Design the disc that closes a CF63 vacuum port and carries two coaxial terminals. We need 200 a year. Depths run from the sealing face, in mm.

- **Port:** 114 across, 17.5 thick; recess 82.5, floor 1.2 deep; knife tip on 77.2, 0.65 deep, outer flank 20°; eight 8.4 holes on 92.2. Copper gasket 82.35 across. Helium must reach the gasket for leak tests.
- **Terminals:** axes 24 apart about the centre, in line with two holes, entering from the air side. Each has a lip 9.56 across at 1.0 to 2.7, a neck 9.2 across down to 13.0, a pilot 11.94 across down to 15.0, then a 9.65 barrel. The neck must be free to flex.
- A plug's ring, 14.5 across, comes up to the air face.

The lip's joint must be gas-tight, with no crevice towards the vacuum. Each terminal sees a 445 N pull and 200 N sideways at 28. Bakes reach 450 °C.

The hard part is a tight joint at the lip with a free neck behind it. I counterbore each terminal hole 12 across and 14.8 deep from the air side. That leaves a 1.5 mm web, thin enough for a laser to melt right through, so no crevice remains. The pull shears it at only 445 / (π × 9.6 × 1.5) = 10 MPa; the sideways load needs a test.

The web's hole is reamed to 9.6, 0.04 over the lip. The counterbore guides the pilot with 0.06 clearance and leaves 1.4 round the neck. A countersink to 17 leads the terminal in and clears the plug's ring.

The material is stainless 304, turned from a cross-forged disc, because inclusions along a bar's axis could leak through the web. The knife's flank is ground with the flange turning, so no scratch crosses the seal.

Two opposed grooves, 1 wide and 0.5 deep, lead helium in midway between bolt holes.

The part in CadQuery (millimetres):

```python
"""Flange. Sealing face on z = 0, looking up."""

from math import radians, tan
import cadquery as cq

FLANGE_D = 114
FLANGE_T = 17.5
BOLTS = 8
BOLT_CIRCLE = 92.2
BOLT_HOLE = 8.4
RECESS_D = 82.5
FLOOR_DEPTH = 1.2
KNIFE_D = 77.2
KNIFE_DEPTH = 0.65
KNIFE_FLANK = 20  # outer flank, degrees from the face
KNIFE_BACK = 20  # inner flank, degrees from the axis
KNIFE_ROOT = 0.4  # radius into the floor
KNIFE_FOOT_D = KNIFE_D - 2 * (FLOOR_DEPTH - KNIFE_DEPTH) * tan(radians(KNIFE_BACK))
WALL_DEPTH = KNIFE_DEPTH + (RECESS_D - KNIFE_D) / 2 * tan(radians(KNIFE_FLANK))
WALL_ROOT = 0.1  # radius between flank and wall
RIM_CHAMFER = 0.3
EDGE = 0.2  # broken edges
RIM_GROOVE_W = 1.1
RIM_GROOVE_DEPTH = 0.4
LEAK_W = 1
LEAK_DEPTH = 0.5
LEAK_ANGLE = 180 / BOLTS  # midway between two holes
SPACING = 24
TERMINALS = [(-SPACING / 2, 0), (SPACING / 2, 0)]
WELD_HOLE = 9.6
WEB = 1.5  # thin enough to be welded right through, so that no crevice is left at the root
RELIEF_D = 12  # air-side counterbore: frees the terminal's neck from the flange
RELIEF_DEPTH = FLANGE_T - FLOOR_DEPTH - WEB
COUNTERSINK_D = 17  # leads the terminal in and clears a plug's coupling ring

rim, wall = FLANGE_D / 2, RECESS_D / 2
section = (
    cq.Sketch()
    .polygon([
        (0, -FLANGE_T), (rim, -FLANGE_T), (rim, 0), (wall + EDGE, 0), (wall, -EDGE),
        (wall, -WALL_DEPTH), (KNIFE_D / 2, -KNIFE_DEPTH), (KNIFE_FOOT_D / 2, -FLOOR_DEPTH),
        (0, -FLOOR_DEPTH), (0, -FLANGE_T),
    ])
    .vertices(">>Y[1]").fillet(WALL_ROOT).reset()
    .vertices(">>X[1]").fillet(KNIFE_ROOT).reset()
    .vertices(">X").chamfer(RIM_CHAMFER).reset()
    .push([(rim, -FLANGE_T / 2)])
    .rect(2 * RIM_GROOVE_DEPTH, RIM_GROOVE_W, mode="s")
    .reset()
)
flange = (
    cq.Workplane("XZ")
    .placeSketch(section)
    .revolve(360, (0, 0, 0), (0, 1, 0))
    .faces(">Z").workplane(origin=(0, 0, 0))
    .polarArray(BOLT_CIRCLE / 2, 0, 360, BOLTS)
    .cskHole(BOLT_HOLE, BOLT_HOLE + 2 * EDGE, 90)
)

# leak-test grooves
leak = (
    cq.Workplane("XY")
    .rect(FLANGE_D + 1, LEAK_W)
    .extrude(-LEAK_DEPTH)
    .rotate((0, 0, 0), (0, 0, 1), LEAK_ANGLE)
)
flange = flange.cut(leak)

flange = (
    flange
    .faces("<Z").workplane(origin=(0, 0, 0))
    .pushPoints(TERMINALS)
    .cboreHole(WELD_HOLE, RELIEF_D, RELIEF_DEPTH)
    .faces("<Z").workplane(origin=(0, 0, 0))
    .pushPoints(TERMINALS)
    .cskHole(RELIEF_D, COUNTERSINK_D, 90, RELIEF_DEPTH)
    .faces("<Z").workplane(origin=(0, 0, 0))
    .polarArray(BOLT_CIRCLE / 2, 0, 360, BOLTS)
    .cskHole(BOLT_HOLE, BOLT_HOLE + 2 * EDGE, 90)
)

result = flange
```
